This part carries both cameras of a small film drone and floats on four rubber dampers, so that rotor shake stays out of the pictures.

Positions are from the craft's centre, x to the left and y to the rear. The dampers stand below at (±24.3, −35) and (±14.7, −20). They are 11 mm across and made for 5.6 mm holes, and their soft heads are pulled up through these holes from below. The film camera's holder stands on top and the pilot camera's bracket hangs underneath. Both centre on y −31.7 and share two M2 screws at x ±3.

Cameras and mounts weigh about 40 g together and see up to 5 g. The part should not flex noticeably itself, and should be light. Dry use. We need 50 a year.

At 5 g the load is 0.04 × 49 = 2 N. If half of it goes to one side, the section through a screw hole, 8.3 mm of metal 1.5 mm thick, sees about 1 × 21.3 / 3.1 = 7 MPa. So 1.5 mm sheet is ample for strength, and it stays flat and stiff in aluminium 7075-T6. It is routed and drilled in one set-up, then anodised black.

The outline is little more than a bar across the front pair of dampers, with two short arms back to the rear pair. Between these arms the edge steps forward to save weight.

Each damper hole sits in an 11.4 mm round, which leaves a 2.9 mm ring of metal. A 0.3 mm chamfer on one face leads the soft head in, so the plate is fitted with that face down. Outline corners are rounded by 1.2 mm. Two 2.2 mm holes take the shared screws.

The part in build123d (millimetres):

```python
"""Camera platform. It is fitted with this top face down, toward the dampers' cages."""

from build123d import *

M2_CLEAR = 2.2
LEAD_IN = 0.3  # chamfer at the damper holes
PLATE_FILLET = 1.2
DAMPERS = [(24.3, -35, 75), (-24.3, -35, 45), (14.7, -20, 60), (-14.7, -20, 30)]  # x, y, angle to which the damper is turned (not used here)
EYELET_D, EYELET_HOLE = 11.4, 5.6
PLATFORM_T = 1.5
PLATFORM_HALF = [(0, -37), (23, -37), (23, -32), (17, -28), (17, -21), (11, -21), (7, -26.5), (0, -26.5)]
MOUNT_X, MOUNT_Y = 3, -31.7  # screws through bracket, platform and holder


def mirrored(half):
    """A whole outline from its +x half, which starts and ends on the centre line."""
    return [*half[1:-1], *((-x, y) for x, y in reversed(half[1:-1]))]


def corners(sketch):
    """The vertices at which a sketch's outlines have a kink."""
    kinks = []
    for wire in sketch.wires():
        edges = wire.order_edges()
        kinks += [a @ 1 for a, b in zip(edges, [*edges[1:], edges[0]]) if (a % 1).get_angle(b % 0) > 1]
    return [v for v in sketch.vertices() if any((Vector(v) - kink).length < 0.001 for kink in kinks)]


DAMPER_SEATS = [(x, y) for x, y, _ in DAMPERS]
MOUNT_SCREWS = [(MOUNT_X, MOUNT_Y), (-MOUNT_X, MOUNT_Y)]


def platform_holes():
    return {M2_CLEAR: MOUNT_SCREWS}


with BuildPart() as platform:
    with BuildSketch() as outline:
        Polygon(*mirrored(PLATFORM_HALF), align=None)
        with Locations(DAMPER_SEATS):
            Circle(EYELET_D / 2)
        fillet(corners(outline.sketch_local), PLATE_FILLET)
    extrude(amount=PLATFORM_T)
    with Locations([(x, y, PLATFORM_T) for x, y in DAMPER_SEATS]):
        CounterSinkHole(EYELET_HOLE / 2, EYELET_HOLE / 2 + LEAD_IN, PLATFORM_T, 90)
    for diameter, places in platform_holes().items():
        with Locations(places):
            Hole(diameter / 2)

result = platform.part
```
